The lower half of a pool floor cleaner collects dirt and carries the wheels. Datum: centre axis, pool floor z = 0, travel along x; sizes in mm.

1. A pod 96 across hangs through the middle; its foam ring lands at z 70, radius 48 to 52.
2. The shell's skirt, radius 155.6, ends at z 55.5. Its wheel arches have radius 46.5 about the axle, with a rebate inside, radius 48.7, that takes the tray's hoods out to 153.5 from the centre axis. Four clips, 28 wide, at 45°, pull up at z 52.5 with hooks that reach in to radius 147. Each has two sprung latches at z 30, radius 149, that reach 14.5 to either side of its middle.
3. A filter lies at z 51, out to radius 152.4; its hub collar has radii 50.7 to 52.4. Two litres of dirt fit below z 64.
4. Wheels, 85 × 30: y ±141, z 42.5, on 10 mm pins.
5. Fork pivots, 7 mm: x ±121, z 34 to 47, ±15° in 5° steps. Each fork carries a guide wheel; it is 28.8 wide, tops out at z 33.4 beside its pivot and sweeps a radius of 26.3. A sprung tooth on it, at radius 20.9, clicks into the steps.
6. It holds two inlet flaps (3.4 mm stubs), eight brushes (59.4 × 4.3 backs) and four slugs (22 × 10).
7. It carries 40 N when lifted.
8. Contents visible; chlorinated water. 40,000 a year.

The tray must show its contents and carry 40 N when lifted, so it is injection moulded in smoked clear PC. The floor is 3.5 mm thick, and its underside lies 10 mm above the pool floor.

Two inlets of 17 × 60 mm open through it. Their mouths slope at 27°, from z 27 up to z 39, so a flap of TPE denser than water falls shut by its own weight and dirt settles around the mouth instead of running out.

The filter's seat runs unbroken along the wall and round every housing at z 51; any gap there would let dirt pass. Four ribs on the central tube carry the filter's hub.

Slides in the mould form the wheel wells. The four cradles must hold the flaps' stubs down. A 3.6 mm bore under a 3.14 mm throat would do it, but that is an undercut of 0.23 mm a side, too much for short prongs of rigid PC to spring over a fixed core, and would take a lifter at each cradle. So each cradle is split along its stub. The inner half is an open saddle, shaped from above. The outer half has two lips over the stub, and the space under them is shaped from below, by a blade that rises through the roof of the brush's groove and is 1.5 mm thick at its tip. The mould opens straight there, without lifters, and the brush's back plugs the hole. The lips grip only half as much of the stub's length as a full throat, so they stand 2.9 mm apart and squeeze the soft stub by 0.25 mm a side as it is pushed in, against 0.13 mm at 3.14 mm. Each wheel pin sits in a boss with six gussets, because the wheel overhangs it. Seven notches beside each fork pivot set the course. Beside each clip, two ribs frame the ledge and carry beads for its latches.

The model, in CadQuery:

```python
"""Tray."""

import cadquery as cq
from math import atan2, copysign, cos, degrees, hypot, radians, tan

WALL = 3.5
THIN_WALL = 2.4
RIB = 2.2
DRAFT = 0.6
CORNER_R = 1.1
PLAY = 0.3  # on the diameter of wet plain bearings
GLUE = 0.1  # on the diameter of glued seats
FLOOR_Z = 10
RIM_Z = 55.5
FOOT_R = 145
WAIST_R, WAIST_Z = 146.2, 27
BULGE_R, BULGE_Z, BULGE_FILLET = 154.4, 37.5, 24
RIM_R = 155
SEAT_R, SEAT_Z, SEAT_W = 153, 51, 2.7  # the filter's seat runs unbroken round the wall and every housing
TUBE_R, TUBE_Z = 48.1, 70
TUBE_OUTSIDE_R, TUBE_RIB_R = 50.2, 56
WELL_R, WELL_Y = 46, 121
HOOD_R, HOOD_Y, HOOD_LAP, PLINTH_W, PLINTH_Y = 48.6, 118.4, 1.4, 50.5, 116.2
STEP_X, STEP_W, STEP_SEAT = 145, 17, 2.5  # behind the clips
WELL_RIBS = (-31, -21, -11, 11, 21, 31)
AXLE_BOSS_Y, AXLE_BORE_D = 125.3, 10.2
INLET_X, INLET_Y, INLET_W, INLET_L = 71.5, -50, 17, 60
MOUTH_Z, MOUTH_SLOPE = 33, 27
BRUSH_ROWS = (57, 85.3)
BRUSH_L = 59.4
BRUSH_PITCH = 62
BRUSH_T = 4.2
BRUSH_TOP = 23
RECESS_X, RECESS_R, RECESS_Z, RECESS_LIP = 119, 28.5, 34, 28
GUARD_X, GUARD_W, GUARD_FLARE, GUARD_T = 91.5, 27, 34.5, 2.6
CUP_AT, CUP_Z = (112, 48), 24
WEIGHT_D = 22
TRAY_CORNER_R, POCKET_CORNER_R, SEAT_CORNER_R, ROOF_BLEND_R = 1.7, 0.9, 0.5, 148.5
INLET_HINGE_X = BRUSH_ROWS[1]
INLET_FLAP_T = 2
INLET_STUB_D = 3.4
INLET_HINGE_Z = MOUTH_Z + (INLET_HINGE_X - INLET_X) * tan(radians(MOUTH_SLOPE)) + INLET_FLAP_T / 2 / cos(radians(MOUTH_SLOPE))
INLET_POST_Y = INLET_L / 2 + 5.5
WHEEL_R = 42.5
PIVOT_X = 121
PIVOT_D = 7
PIVOT_TOP = 47
STEER = 15
FORK_W = 14.4
FORK_TOP = 31
STEER_PEG_D, STEER_PEG_X = 4, -14
DETENT_X = -18.5
DETENT_Y = 9.7
DETENT_L = 2.2
DETENT_DEPTH = 0.7
DETENT_STEP = 5
SKIRT_R = 155.6
CLIP_W = 28
CLIP_BOTTOM = 23.5
CLIP_X = 152.6
LEDGE_Z = 52.5
LATCH_Z = 30
BEAD_X, BEAD_Y = -2, 13.9
SEAM = 7  # where a full turn begins, clear of ribs and bosses
ORIGIN = [cq.Location()]


def lean(height):
    """How far a drafted wall of that height leans in."""
    return abs(height) * tan(radians(DRAFT))


def pos(x, y=0, z=0):
    return cq.Location((x, y, z))


def rot(angle):
    """A turn about the upright axis."""
    return cq.Location((0, 0, 0), (0, 0, 1), angle)


def around(count, start=0, r=0):
    """Places spread evenly about the upright axis, each with its x pointing outward."""
    return [rot(start + 360 * k / count) * pos(r) for k in range(count)]


def corners(points):
    """The corners of an outline, each with the headings of the sides before and after it and its radius, if any."""
    spots = [cq.Vector(*p[:2]) for p in points]
    ways = [(b - a).normalized() for a, b in zip(spots, spots[1:] + spots[:1])]
    return zip(spots, ways[-1:] + ways[:-1], ways, [p[2:] for p in points])


def outline(points, plane="XY", origin=(0, 0, 0)):
    """A closed wire through points (x, y) or (x, y, corner radius)."""
    path = []
    for p, a, b, r in corners(points):
        if r:
            half = a.getAngle(b) / 2
            run = r[0] * tan(half)
            path.append([p - a * run, p + (b - a).normalized() * (r[0] / cos(half) - r[0]), p + b * run])
        else:
            path.append([p])
    start = path[0][-1]
    wire = cq.Workplane(plane, origin=origin).moveTo(start.x, start.y)
    for p, *arc in path[1:] + path[:1]:
        wire = wire.lineTo(p.x, p.y)
        if arc:
            wire = wire.threePointArc((arc[0].x, arc[0].y), (arc[1].x, arc[1].y))
    return wire.close()


def narrowed(points, by):
    """An outline with its sides moved inward, whose rounded corners keep their centres."""
    area = sum(p[0] * q[1] - q[0] * p[1] for p, q in zip(points, points[1:] + points[:1]))
    inward, inner = copysign(by, area), []
    for p, a, b, r in corners(points):
        p = p + cq.Vector(-a.y - b.y, a.x + b.x) * (inward / (1 + a.dot(b)))
        inner.append((p.x, p.y, *[q - copysign(by, inward * a.cross(b).z) for q in r]))
    return inner


def both_sides(half):
    """Points of an outline and their mirror images across the x axis."""
    return [*half, *[(p[0], -p[1], *p[2:]) for p in reversed(half)]]


def box(x0, x1, y0, y1, *corner):
    return [(x0, y0, *corner), (x1, y0, *corner), (x1, y1, *corner), (x0, y1, *corner)]


def wedge(a, b, root, tip):
    """The section of a rib from a to b at its root, which narrows by the draft toward its tip."""
    return [(a, root), (b, root), (b - lean(tip - root), tip), (a + lean(tip - root), tip)]


def place(feature, at):
    """Copies of a feature at the given places."""
    return cq.Workplane().newObject([solid.moved(spot) for spot in at for solid in feature.solids().vals()])


def turned(points, at=ORIGIN, arc=360):
    """A section (r, z) revolved about z; a part of a turn lies evenly about x."""
    ring = outline(points, "XZ").revolve(arc, (0, 0, 0), (0, 1, 0))
    return place(ring.rotate((0, 0, 0), (0, 0, 1), -arc / 2 if arc < 360 else SEAM), at)


def raised(plan, root, tip, at=ORIGIN):
    """A plan lofted from its root to its tip, narrowing by the draft."""
    foot = outline(plan, origin=(0, 0, root)).val()
    head = outline(narrowed(plan, lean(tip - root)), origin=(0, 0, tip)).val()
    return place(cq.Workplane(obj=cq.Solid.makeLoft([foot, head], True)), at)


def post(d, root, tip, at=ORIGIN):
    """A drafted round boss or cored hole, d across at its tip."""
    return turned([(0, root), (d / 2 + lean(tip - root), root), (d / 2, tip), (0, tip)], at)


def block(side, front, at=ORIGIN):
    """A feature with the outline side (x, z) and the outline front (y, z)."""
    feature = outline(side, "XZ").extrude(200, both=True)
    return place(feature.intersect(outline(front, "YZ").extrude(200, both=True)), at)


def pad(x0, x1, y0, y1, root, tip, at=ORIGIN):
    """A sharp-cornered block of that size at its root, narrowing by the draft."""
    return block(wedge(x0, x1, root, tip), wedge(y0, y1, root, tip), at)


def across(side, y0, y1, at=ORIGIN):
    """An outline (x, z) extruded from y0 to y1."""
    return place(outline(side, "XZ", (0, y0, 0)).extrude(y0 - y1), at)


def creases(body, where=lambda p: True):
    """The sharp inside corners of a body, as far as their middles lie where they are asked for."""
    piece, found = body.val(), []
    for edge in piece.Edges():
        middle = edge.positionAt(0.5)
        if not where(middle):
            continue
        faces = edge.ancestors(piece, "Face").Faces()
        if len(faces) == 2:
            a, b = [face.normalAt(middle).normalized() for face in faces]
            if a.cross(b).Length > 0.25 and piece.isInside(middle + (a - b) * 0.01):
                found.append(edge)
    return body.newObject(found)


def arch(r, low, z):
    """A round arch of radius r about the upright axis, on legs that reach down to low."""
    return cq.Workplane(origin=(0, 0, z)).moveTo(-r, low).lineTo(r, low).lineTo(r, 0).threePointArc((0, r), (-r, 0)).close()


OUTWARD = cq.Location(cq.Plane.named("YZ"))  # z along +x, y upward
ENDS, SIDES, CORNERS = around(2), around(2, 90), around(4, 45)
AXLES = [side * pos(0, 0, WHEEL_R) * OUTWARD for side in SIDES]
PIVOTS = around(2, 0, PIVOT_X)
INLETS = [end * pos(0, INLET_Y) for end in ENDS]
BRUSHES = [inlet * pos(x, s * BRUSH_PITCH / 2) for inlet in INLETS for x in BRUSH_ROWS for s in (-1, 1)]
CUPS = [pos(sx * CUP_AT[0], sy * CUP_AT[1]) for sx in (-1, 1) for sy in (-1, 1)]
DETENT = pos(DETENT_X, DETENT_Y) * rot(degrees(atan2(DETENT_Y, DETENT_X)) + 90)  # y along the radius of the fork's swing


def mouth_z(x):
    """Height of the sloping mouth of an inlet."""
    return MOUTH_Z + (x - INLET_X) * tan(radians(MOUTH_SLOPE))


def guard_plan(grow=0):
    """The wall round a guide wheel's pivot, on which the filter lies."""
    return both_sides([(GUARD_X - grow, GUARD_W + 0.9 * grow, GUARD_W - 1 + grow), (160, GUARD_FLARE + grow)])


def recess_plan(grow=0):
    r = RECESS_R + grow
    return both_sides([(RECESS_X - r, r, r - 0.2), (131 - 0.65 * grow, r, 14 - grow), (139 - 0.75 * grow, 46 + 0.7 * grow, 10 + grow), (156, 56.5 + 1.15 * grow)])


def tooth(height):
    """Section of the steering detent's tooth and notches, from their flat tip down."""
    foot = 0.15 + height * tan(radians(35))
    return [(-0.15, 0), (0.15, 0), (foot, -height), (-foot, -height)]


def tray_housings():
    """Everything that stands in the tray against its wall, trimmed to the wall and to the shell above it."""
    low, top, lap = FLOOR_Z + WALL / 2, WHEEL_R + HOOD_R + 1, SKIRT_R - WALL + HOOD_LAP
    hood = cq.Workplane("YZ", origin=(HOOD_Y - 1, 0, WHEEL_R)).circle(HOOD_R).extrude(161 - HOOD_Y)
    hood = hood.intersect(pad(HOOD_Y, 170, -60, 60, SEAT_Z - 1, top))
    floor, foot = box(TUBE_OUTSIDE_R - 1, 170, low, FLOOR_Z + WALL), lean(SEAT_Z - low)
    brush_ribs = turned(floor).union(
        pad(-BRUSH_T, BRUSH_T, -BRUSH_PITCH - 1.2, BRUSH_PITCH + 1.2, low, BRUSH_TOP + THIN_WALL, [inlet * pos(x) for inlet in INLETS for x in BRUSH_ROWS]))
    brush_ribs = creases(brush_ribs).fillet(CORNER_R)
    roof = RECESS_Z + WALL
    blend = turned([(ROOF_BLEND_R - 3, roof - 0.5), (ROOF_BLEND_R, roof + 0.3, TRAY_CORNER_R), (ROOF_BLEND_R + 2, roof + 3.3), (160, roof + 3.3), (160, roof - 0.5)], arc=60)
    blend = blend.intersect(raised(recess_plan(WALL - 0.3), low, SEAT_Z))
    # Ribbed plinths at the main wheels and steps behind the clips, which carry the filter, and the housings of the guide wheels, all rounded into the floor
    housings = (
        turned(floor)
        .union(pad(PLINTH_Y - foot, 160, -PLINTH_W - foot, PLINTH_W + foot, low, SEAT_Z, SIDES))
        .union(pad(PLINTH_Y - 2.4, PLINTH_Y + 1, -RIB / 2, RIB / 2, low, SEAT_Z, [side * pos(0, y) for side in SIDES for y in WELL_RIBS]))
        .union(pad(STEP_X - STEP_SEAT - foot, 160, -STEP_W - STEP_SEAT - foot, STEP_W + STEP_SEAT + foot, low, SEAT_Z, CORNERS))
        .union(raised(recess_plan(WALL), low, roof, ENDS))
    )
    housings = creases(housings).fillet(TRAY_CORNER_R)
    # Walls on the guide wheels' housings
    housings = housings.union(raised(guard_plan(), RECESS_Z, SEAT_Z, ENDS)).cut(raised(guard_plan(-GUARD_T), SEAT_Z, roof, ENDS))
    housings = creases(housings, lambda p: abs(p.z - roof) < 0.01).fillet(CORNER_R)
    # Hoods over the main wheels, the tops of the steps, hollow ribs for the brushes, and blends from the housings' roofs into the wall
    housings = housings.union(place(hood, SIDES)).union(pad(STEP_X, 160, -STEP_W, STEP_W, SEAT_Z - 1, RIM_Z, CORNERS))
    housings = creases(housings, lambda p: abs(p.z - SEAT_Z) < 0.01).fillet(SEAT_CORNER_R)
    return housings.union(brush_ribs).union(place(blend, ENDS)).intersect(
        turned([(0, low), (FOOT_R - 1.4, low), (WAIST_R - 1.5, WAIST_Z + 0.6), (BULGE_R - 1.5, BULGE_Z + 0.3, BULGE_FILLET - 1.5), (RIM_R - 1.2, RIM_Z),
                (lap, RIM_Z), (lap - 0.4, top), (0, top)]))


def make_tray():
    top, seat = FLOOR_Z + WALL, SEAT_R - SEAT_W
    # Floor, bulged wall with the filter's seat, and central tube with ribs under the filter's hub
    tray = turned([(TUBE_R, FLOOR_Z), (FOOT_R, FLOOR_Z, 1.5), (WAIST_R, WAIST_Z, 4), (BULGE_R, BULGE_Z, BULGE_FILLET), (RIM_R, RIM_Z), (SEAT_R + 0.1, RIM_Z),
                   (SEAT_R, SEAT_Z, SEAT_CORNER_R), (seat, SEAT_Z), (seat - 0.2, BULGE_Z + 0.3, BULGE_FILLET - WALL), (WAIST_R - WALL, WAIST_Z + 1, 7), (FOOT_R - WALL + 0.2, top, 1),
                   (TUBE_OUTSIDE_R + lean(TUBE_Z - top), top, 0.8), (TUBE_OUTSIDE_R, TUBE_Z), (TUBE_R + lean(TUBE_Z - FLOOR_Z) + 0.3, TUBE_Z), (TUBE_R + lean(TUBE_Z - FLOOR_Z), TUBE_Z - 0.6)])
    tray = tray.union(tray_housings())
    tray = tray.union(pad(TUBE_OUTSIDE_R - 0.6, TUBE_RIB_R, -RIB / 2 - 0.2, RIB / 2 + 0.2, top - 1, SEAT_Z, CORNERS))
    # Wheel wells, cored under the seat, with gusseted bosses for the wheel pins
    well = cq.Workplane(obj=cq.Solid.makeLoft([arch(WELL_R, -60, WELL_Y).val(), arch(WELL_R + lean(160 - WELL_Y), -60, 160).val()], True))
    well = well.faces("<Z").edges().fillet(POCKET_CORNER_R)
    back = PLINTH_Y + WALL
    tray = (
        tray.cut(place(well, AXLES))
        .cut(raised(box(1 - WELL_R, WELL_R - 1, -60, SEAT_Z - WALL - WHEEL_R, 2), WELL_Y, back, AXLES))
        .union(turned([(0, back - 1), (8.9, back - 1), (7.6, AXLE_BOSS_Y), (0, AXLE_BOSS_Y)], AXLES))
        .union(across([(6, back - 1), (17, back - 1), (17, WELL_Y + 0.6), (6, WELL_Y + 3)], -1, 1, [axle * spoke for axle in AXLES for spoke in around(6)]))
        .cut(turned([(0, PLINTH_Y - 1), (AXLE_BORE_D / 2, PLINTH_Y - 1), (AXLE_BORE_D / 2, AXLE_BOSS_Y - 0.4), (AXLE_BORE_D / 2 + 0.4, AXLE_BOSS_Y), (0, AXLE_BOSS_Y)], AXLES))
    )
    # Two ribs beside each clip, the ledge that it hooks under, and a bead on each rib for its latches
    tray = tray.union(block(
        [(FOOT_R - 0.4, CLIP_BOTTOM), (RIM_R - 1.5, CLIP_BOTTOM), (RIM_R - 1.1, RIM_Z), (STEP_X + 0.2, RIM_Z), (STEP_X + 0.2, SEAT_Z - 1), (FOOT_R - 0.4, SEAT_Z - 1)],
        wedge(-CLIP_W / 2 - 3.4, CLIP_W / 2 + 3.4, RIM_Z, CLIP_BOTTOM), CORNERS))
    lip, side = CLIP_X - 0.8, CLIP_W / 2 + 0.8
    tray = tray.cut(block(
        [(WAIST_R, 20), (WAIST_R + 0.5, LEDGE_Z), (lip - 0.4, LEDGE_Z), (lip, LEDGE_Z + 0.4), (lip + 0.1, 57), (160, 57), (160, 20)],
        wedge(-side, side, 20, 57), CORNERS))
    crest = BEAD_Y - lean(LEDGE_Z - LATCH_Z)
    for s in (-1, 1):
        bead = [(-1.9, s * (crest + 1.6)), (-0.3, s * crest), (0.3, s * crest), (1.9, s * (crest + 1.6))]
        tray = tray.union(raised(bead, LEDGE_Z + 0.5, CLIP_BOTTOM, [corner * pos(CLIP_X + BEAD_X) for corner in CORNERS]))
    # Recesses of the guide wheels, with pivot bosses, steering stops and the notches of the detent
    recess = raised(recess_plan(), FLOOR_Z - 1, RECESS_Z).faces(">Z").edges().fillet(POCKET_CORNER_R)
    recess = recess.cut(turned([(FOOT_R, RECESS_LIP), (170, RECESS_LIP), (170, RECESS_Z + 1), (FOOT_R - 5, RECESS_Z + 1), (FOOT_R - 0.2, RECESS_Z - 0.2, POCKET_CORNER_R)]))
    tray = tray.cut(place(recess, ENDS)).union(post(PIVOT_D + 5, RECESS_Z + 1, PIVOT_TOP, PIVOTS))
    tray = creases(tray, lambda p: hypot(abs(p.x) - PIVOT_X, p.y) < PIVOT_D).fillet(CORNER_R)
    tray = (
        tray.cut(turned([(0, RECESS_Z), (PIVOT_D / 2 + 0.8, RECESS_Z), ((PIVOT_D + PLAY) / 2 + lean(PIVOT_TOP - RECESS_Z), RECESS_Z + 0.5),
                         ((PIVOT_D + PLAY) / 2, PIVOT_TOP), (0, PIVOT_TOP)], PIVOTS))
        .union(post(STEER_PEG_D, RECESS_Z + 1, FORK_TOP,
                    [pivot * rot(-s * STEER) * pos(STEER_PEG_X, s * (FORK_W + STEER_PEG_D / 2 + 0.04)) for pivot in PIVOTS for s in (-1, 1)]))
        .cut(across(tooth(DETENT_DEPTH + 0.05), -DETENT_L / 2 - 0.4, DETENT_L / 2 + 0.4,
                    [pivot * rot(a) * DETENT * pos(0, 0, RECESS_Z + DETENT_DEPTH) for pivot in PIVOTS for a in range(-STEER, STEER + 1, DETENT_STEP)]))
    )
    # Raised inlets with cradles for the flaps
    x0, x1, y = INLET_X - INLET_W / 2, INLET_X + INLET_W / 2, INLET_L / 2
    out0, out1 = x0 - THIN_WALL, x1 + THIN_WALL
    tray = tray.union(block(
        [(out0 - lean(mouth_z(out0) - top), top - 1), (out1 + lean(mouth_z(out1) - top), top - 1), (out1, mouth_z(out1)), (out0, mouth_z(out0))],
        wedge(-y - WALL, y + WALL, top - 1, mouth_z(out1)), INLETS))
    tray = tray.cut(raised(box(x0, x1, -y, y, 2), FLOOR_Z, mouth_z(out1) + 1, INLETS))
    cradles = [inlet * pos(INLET_HINGE_X, s * INLET_POST_Y) * rot(90 - 90 * s) for inlet in INLETS for s in (-1, 1)]  # y points away from the inlet
    hinges = [cradle * pos(0, 0, INLET_HINGE_Z) for cradle in cradles]
    root, tip = BRUSH_TOP + 1, INLET_HINGE_Z + 3
    tray = tray.union(block(wedge(-3.4, 3.4, root, tip), [(-1.5, root), (2.7, root), (1.6, tip), (-1.3, tip)], cradles))
    # The inner half of a cradle is an open saddle, and the outer half has two lips that hold the stub down
    bore, throat = INLET_STUB_D / 2 + 0.1, INLET_STUB_D / 2 - 0.25
    tray = tray.cut(across([(-bore, -bore, bore - 0.1), (bore, -bore, bore - 0.1), (2.3, 3.1), (-2.3, 3.1)], -2, 0.3, hinges))
    tray = tray.cut(across([(-throat, 1), (throat, 1), (throat, 1.9), (2.3, 3.1), (-2.3, 3.1), (-throat, 1.9)], 0, 2, hinges))
    # The mould reaches under the lips from below, through the roof of the brush's groove, which the brush plugs
    low, under = BRUSH_TOP - 0.5, INLET_HINGE_Z + 1.1
    tray = tray.cut(block([(-1.95, low), (1.95, low), (1.78, under), (-1.78, under)],
                          [(-0.15, low), (2.83, low), (1.75, under), (0.2, under), (0, INLET_HINGE_Z - 2)], cradles))
    # Grooves for the brushes
    tray = tray.cut(pad(-BRUSH_T / 2, BRUSH_T / 2, -BRUSH_L / 2, BRUSH_L / 2, FLOOR_Z, BRUSH_TOP, BRUSHES))
    # Round cups beside the guide wheels
    tray = tray.union(post(WEIGHT_D + 2 * THIN_WALL, top - 1, CUP_Z, CUPS))
    tray = creases(tray, lambda p: hypot(abs(p.x) - CUP_AT[0], abs(p.y) - CUP_AT[1], p.z - top) < WEIGHT_D / 2 + THIN_WALL + 0.5).fillet(POCKET_CORNER_R)
    tray = tray.cut(turned([(0, top), ((WEIGHT_D + GLUE) / 2, top), ((WEIGHT_D + GLUE) / 2 + lean(CUP_Z - top), CUP_Z - 0.6), (WEIGHT_D / 2 + 0.8, CUP_Z), (0, CUP_Z)], CUPS))
    # Two equal halves, which meet where the floor and the wall are plain
    half_space = cq.Workplane().box(400, 200, 200, centered=(True, False, True)).rotate((0, 0, 0), (0, 0, 1), -120)
    half = tray.intersect(half_space, clean=False)
    return half.union(half.rotate((0, 0, 0), (0, 0, 1), 180), clean=False)


result = make_tray()
```
